A microscope's hinged arm must click open at 30°, and be drawn firmly onto its rests when shut. Design the plate that a ball plunger runs on. There is one on each side, so 120 a year.

Datum: the hinge axis, with y rearward and z up, seen with the arm shut. The plate turns with the arm. The plunger stands still and presses a 5 mm ball sideways onto the plate with 38 to 68 N, at y 11, z −42. Seen from the plate, the ball travels 30° round the hinge, to y 30.5, z −30.9.

The plate is held in a recess of the arm's upright, from z −48.7 to −21.8 and from y −7 to 13, open to the rear; its floor lies 3.5 from the plunger's face. M4 threads are at y 0, z −43.5 and −28. Below the arm lies a deck that stands still like the plunger; its top is at z −58 and reaches back to y 18. The pair should pull the shut arm down with about 2 N m. It is used daily for years.

A 5 mm ball under up to 68 N would soon plough a groove in soft metal, so this is C45, milled 3 thick, hardened and blackened.

Two 3.8 holes catch the ball. The one for the open arm lies exactly where the ball arrives, and the ball drops in by about 0.9. The one for the shut arm lies 0.4 past the ball. The ball never reaches its middle but stands on the rim and goes on pushing the plate round. At the rim the slope is about 0.75. With 38 N at 43 from the hinge, the pair gives 2 × 38 × 0.75 × 0.043 = 2.5 N m before friction.

The plate fills the recess's height with 0.2 to spare at each edge. It reaches back to y 37, behind the upright, because the ball's path leads there. The lower rear corner is cut off at a slant along that path. Left square, it would swing down to z −60.5 as the arm opens, and strike the deck; cut off, the plate gets no lower than z −51 and clears the deck by 7.

CAD program (OpenSCAD, mm):

```openscad
// Detent plate. The plunger's ball runs on it from the hole for the shut arm to the hole for the open one. Its origin is the hinge's axis. It is drawn lying flat: x here is the brief's y (rearward), and y here is the brief's z (up).

$fn = 96;

M4_CLEARANCE = 4.5;
HINGE_OPEN = 30;
HINGE_SET = 7;
PLUNGER_AT = [11, -42];
DETENT_T = 3;
DETENT_HOLE = 3.8;
DETENT_EDGES = [-48.5, -22];  // z from the hinge
DETENT_SCREWS = [-43.5, -28];  // z from the hinge
DETENT_PAST = 0.4;  // the hole for the shut arm lies so far past the ball, which stays on its rim and pulls

low = DETENT_EDGES[0];
top = DETENT_EDGES[1];
front = 0.5 - HINGE_SET;
hole_angles = [-DETENT_PAST / norm(PLUNGER_AT) * 180 / PI, HINGE_OPEN];

function xy(p) = [p[0], p[1]];
function unit(v) = v / norm(v);

// The centre of a radius r that touches both sides of the corner p.
function corner_centre(p, before, after, r) =
    let (a = unit(before - p), b = unit(after - p))
    p + (a + b) * r / abs(a[0] * b[1] - a[1] * b[0]);

// A convex outline through [x, y, corner radius].
module outline(points) {
    n = len(points);
    hull()
        for (i = [0 : n - 1])
            translate(corner_centre(xy(points[i]), xy(points[(i + n - 1) % n]),
                                    xy(points[(i + 1) % n]), points[i][2]))
                circle(r = points[i][2]);
}

linear_extrude(height = DETENT_T)
    difference() {
        outline([
            [front, low, 1],
            [18, low, 10],
            [37, -34, 5],
            [37, top, 3],
            [front, top, 1]
        ]);
        for (angle = hole_angles)
            rotate(angle)
                translate(PLUNGER_AT)
                    circle(d = DETENT_HOLE);
        for (z = DETENT_SCREWS)
            translate([0, z])
                circle(d = M4_CLEARANCE);
    }
```
